Design the fixed pivot on which a toy robot's thigh turns. It carries the thigh and anchors one link pin. Datum: pelvis socket's floor z = 0, hip axis x = y = 0, pin toward +x.

- Pelvis: socket 7 mm deep, flats 8.86 mm from the axis at 0, ±60 and ±120°, the side at 180° round at 19.8 mm diameter. These sizes hold at the floor; every side widens by 0.6° toward the mouth. Its 2 mm floor has 2.9 mm holes for 2.6 × 10 mm thread-forming screws at (0, ±6.7) and a 14 × 8.2 window.
- Thigh: wall z = 7.3 to 10.75, bore 20.3, with a 22.55 mm counterbore on the pelvis side for a 20 × 1.5 O-ring. Behind it 26.6 mm is free. A 48° stop rib lies beyond radius 10.6, up to z = 14.4, at 180° in mid-travel; allow 70°.
- Link: 2 mm thick, middle z = 23.3, on a 2.5 × 16 pin at radius 10.6, force 40 N.

A 5 mm square shaft and a small two-pin plug pass through. Indoors, no grease. 200,000 a year.

Acetal slides dry against the thigh's bore and is stiff enough for the link's pin. One moulding does all the jobs.

The key fills five sides of the socket, so the hub goes in one way only and the pin always points right. Two screws in 5 mm posts pull it to the floor. Between the posts 8.4 mm stays free in a 14.6 mm bore, and the plug and shaft pass there.

A 20 mm barrel carries the thigh and the ring. The 26 mm flange, 3.5 mm thick, keeps the thigh on. It is cut away over 118.4°; less the 48° rib, that leaves 70.4° of travel, and both stops come from one notch.

The link lies well beyond the flange, so a column rises to z = 22.1, 4.9 mm thick radially and about 10 mm wide. At 40 N and 8.9 mm above the flange its bending stress is about 12 MPa, low for acetal. The pin is pressed 10.3 mm deep into a 2.45 mm hole.

The part in FreeCAD (millimetres):

```python
"""Hip hub. Stands on the end of its key. The flange holds the thigh, its notch gives both stops, and the crank takes the thigh link's pin.
The hip shaft and the foot motor's lead pass through its bore"""

import math
import FreeCAD as App
import Part
from FreeCAD import Vector

HIP_RANGE = (-10, 60)
WALL = 2
DRAFT = 1
PIN_DRAFT = 0.6
SCREW_LENGTH = 10
SCREW_PILOT = 2.05
POST_D = 5.5
LEAD_IN = 0.4  # of a seat_hole that is given no other
RUNNING_GAP = 0.3
HIP_RING = (20, 1.5)
HUB_CRANK = (10.6, 65)
LINK_THICK = 2
LINK_PIN_PRESS = 2.45
LINK_FACE = LINK_THICK / 2 + 0.2
HIP_FACE, HIP_FLANGE, HUB_D, HUB_BORE, HUB_FLAT, HUB_KEY, HUB_FLANGE_D, HUB_FLANGE_THICK = 16, 12.4, HIP_RING[0], 14.6, 8.8, 7, 26, 3.5
HUB_SCREWS = ((0, 6.7), (0, -6.7))
HUB_PIN_DEPTH = 11.5
HIP_STOP_ARC = 24


def polar(radius, angle, about=(0, 0)):
    return about[0] + radius * math.cos(math.radians(angle)), about[1] + radius * math.sin(math.radians(angle))


def outline(corners, z=0, inset=0):
    """A closed wire through corners (x, y) or (x, y, radius), moved inward by inset."""
    points = [Vector(corner[0], corner[1], z) for corner in corners]
    hand = math.copysign(1, sum(a.cross(b).z for a, b in zip(points, points[1:] + points[:1])))
    spots = []
    for k, corner in enumerate(corners):
        a, b = (points[k] - points[k - 1]).normalize(), (points[(k + 1) % len(points)] - points[k]).normalize()
        turn = math.atan2(a.cross(b).z, a.dot(b))
        left = Vector(-a.y - b.y, a.x + b.x, 0).normalize()
        tip = points[k] + left * (hand * inset / math.cos(turn / 2))
        if len(corner) > 2 and corner[2]:
            radius = corner[2] - inset * hand * math.copysign(1, turn)
            run = radius * abs(math.tan(turn / 2))
            spots.append((tip - a * run, tip + left * math.copysign(radius / math.cos(turn / 2) - radius, turn), tip + b * run))
        else:
            spots.append((tip,))
    edges = []
    for spot, following in zip(spots, spots[1:] + spots[:1]):
        if len(spot) > 1:
            edges.append(Part.Arc(*spot).toShape())
        if (following[0] - spot[-1]).Length > 1e-4:
            edges.append(Part.LineSegment(spot[-1], following[0]).toShape())
    return Part.Wire(edges)


def slab(corners, z0, z1, draft=DRAFT, inset=0):
    """An outline, true to size at z0, drawn to z1 and narrowing on its way (widening, if the draft is negative)."""
    if not draft:
        return Part.Face(outline(corners, z0, inset)).extrude(Vector(0, 0, z1 - z0))
    return Part.makeLoft([outline(corners, z0, inset), outline(corners, z1, inset + abs(z1 - z0) * math.tan(math.radians(draft)))], True, True)


def peg(at, d, z0, z1, draft=DRAFT, seam=0):
    """A round feature, d across at z0, narrowing up to z1 (widening, if the draft is negative), with its seam at that angle."""
    base, up, length = Vector(at[0], at[1], z0), Vector(0, 0, 1), z1 - z0
    if not draft:
        shape = Part.makeCylinder(d / 2, length, base, up)
    else:
        shape = Part.makeCone(d / 2, d / 2 - length * math.tan(math.radians(draft)), length, base, up)
    return shape.rotated(base, up, seam)


def box(x0, x1, y0, y1, radius=0):
    return [(x0, y0, radius), (x1, y0, radius), (x1, y1, radius), (x0, y1, radius)]


def sector(inner, outer, middle, half):
    """The corners of a piece of a ring, that many degrees to each side of its middle."""
    return [polar(inner, middle - half), *(polar(outer, middle + k * half) for k in (-1, 0, 1)), polar(inner, middle + half), polar(inner, middle)]


def turned(points, at):
    """A solid of revolution about the upright axis at a place, from (radius, height) points."""
    corners = [Vector(at[0] + r, at[1], z) for r, z in points]
    return Part.Face(Part.makePolygon(corners + corners[:1])).revolve(Vector(at[0], at[1], 0), Vector(0, 0, 1), 360)


def pilot(at, mouth, floor, d=SCREW_PILOT):
    """The cored hole that a screw cuts its thread in, with a lead-in."""
    way, r = math.copysign(1, floor - mouth), d / 2
    end = r - abs(floor - mouth) * math.tan(math.radians(PIN_DRAFT))
    return turned([(0, mouth - way * 0.1), (r + 0.4, mouth - way * 0.1), (r, mouth + way * 0.3), (end, floor), (0, floor)], at)


def seat_hole(at, d, mouth, floor, lead=LEAD_IN):
    """A straight hole with a lead-in at its mouth."""
    way, r = math.copysign(1, floor - mouth), d / 2
    return turned([(0, mouth - way * 0.1), (r + lead + 0.1, mouth - way * 0.1), (r, mouth + way * lead), (r, floor), (0, floor)], at)


def hub_key(play, z0, z1, draft=PIN_DRAFT):
    """The end of the hip hub: five sides of a hexagon, so that it goes in one way only."""
    corner = (HUB_FLAT + play) / math.cos(math.radians(30))
    sides = slab([*(polar(corner, angle) for angle in (-90, -30, 30, 90)), (-2 * (HUB_FLAT + play), 0)], z0, z1, -draft)
    return peg((0, 0), HUB_D - 0.3 + 2 * play, z0, z1, -draft).common(sides)


crank = HUB_CRANK[0]
flange = HUB_KEY + RUNNING_GAP + HIP_FACE - HIP_FLANGE
top, seam = flange + HUB_FLANGE_THICK, flange + HIP_FLANGE
notch = (HIP_RANGE[1] - HIP_RANGE[0]) / 2 + HIP_STOP_ARC + 0.2

hub = hub_key(0, 0, HUB_KEY)
hub = hub.fuse(peg((0, 0), HUB_D, HUB_KEY, flange, -PIN_DRAFT))
hub = hub.fuse(peg((0, 0), HUB_FLANGE_D, flange, top, seam=180)).removeSplitter()
hub = hub.cut(slab(sector(7, 20, 180, notch), flange, top + 1, 0).cut(peg((0, 0), HUB_D + 0.8, flange - 1, top + 2, 0)))
hub = hub.cut(slab(box(-8, 8, HUB_FLANGE_D / 2 - 0.7, HUB_FLANGE_D), flange, top + 1, -DRAFT))  # a flat for the gate's scar
hub = hub.fuse(slab([(x, y, 1) for x, y in sector(crank - 2.6, crank + 2.3, 0, 27)], flange + 1, seam - LINK_FACE, PIN_DRAFT)).removeSplitter()

bore = peg((0, 0), HUB_BORE, -1, top + 1, -PIN_DRAFT)
for at in HUB_SCREWS:
    bore = bore.cut(peg(at, POST_D - 0.5, -1, flange, PIN_DRAFT, math.copysign(90, at[1])))
hub = hub.cut(bore)

for at in HUB_SCREWS:
    hub = hub.cut(pilot(at, 0, SCREW_LENGTH - WALL + 1))
hub = hub.cut(seat_hole((crank, 0), LINK_PIN_PRESS, seam - LINK_FACE, seam - HUB_PIN_DEPTH, 0.3))

result = hub.removeSplitter()
Part.show(result)
```
